Design the closing wall for the short edge of a bonded steel breadboard, 900 × 600 mm. The wall ties the two skins together at the edge and keeps dirt out of the core.

Take the corner points where the outer planes of neighbouring walls meet; along this edge they are 584 mm apart.
- The skins' inner faces are 91.1 mm apart, and both are bonded to the wall with epoxy.
- Sheet covers wrap the corners outside the wall and reach 48 mm from each corner point. They are glued to its outer face.
- The adjoining walls begin 16 mm from the corner points.
- Inside, plastic strips under the top skin end 17 mm behind the outer plane.
- Worst load: 400 N through this edge, when two people lift the 80 kg station by its ends.
- Dry laboratory, wiped with alcohol; the outside is visible.
- Needed: 120 a year.

A channel does the job in one piece: a web to close the edge and two flanges to glue. It is laser cut from 2 mm DC01 sheet, bent twice and painted black. Bending needs no special tool at 120 a year.

The channel is 91.1 mm high, to fit between the skins. It is 552 mm long, which stops it 16 mm short of each corner point. The corner covers then lap its ends by 32 mm, enough to hide the gap and carry glue.

The flanges reach 14 mm inward and stay 3 mm clear of the plastic strips. The bends have a 4 mm outer radius, so about 10 mm of each flange lies flat on its skin. That is 5,520 mm² of glue, and 400 N loads it with only 0.07 MPa. The 2 mm web carries the same force at 0.4 MPa, so the sheet is chosen for handling and straight bends, not for strength.

CAD program (CadQuery, mm):

```python
"""Short side. The origin lies midway between the corner points, on the web's outer face and the bottom skin's inner face; the flanges reach toward +y."""

import cadquery as cq

BOARD_W = 600
BOARD_H = 100
SKIN_T = 5
TOP_SKIN_T = 3.9
SIDE_INSET, SIDE_T, SIDE_FLANGE, SIDE_GAP = 8, 2, 14, 16  # wall, flanges and gap at the corners
CORE_H = BOARD_H - SKIN_T - TOP_SKIN_T


def side_length(span):
    return span - 2 * (SIDE_INSET + SIDE_GAP)


span = BOARD_W

t, outer = SIDE_T, 2 * SIDE_T
inside = (
    cq.Workplane("XY")
    .box(side_length(span), SIDE_FLANGE, CORE_H - 2 * t, centered=(True, False, False))
    .edges("|X and <Y")
    .fillet(t)
    .translate((0, t, t))
)
result = (
    cq.Workplane("XY")
    .box(side_length(span), SIDE_FLANGE, CORE_H, centered=(True, False, False))
    .edges("|X and <Y")
    .fillet(outer)
    .cut(inside)
)
```
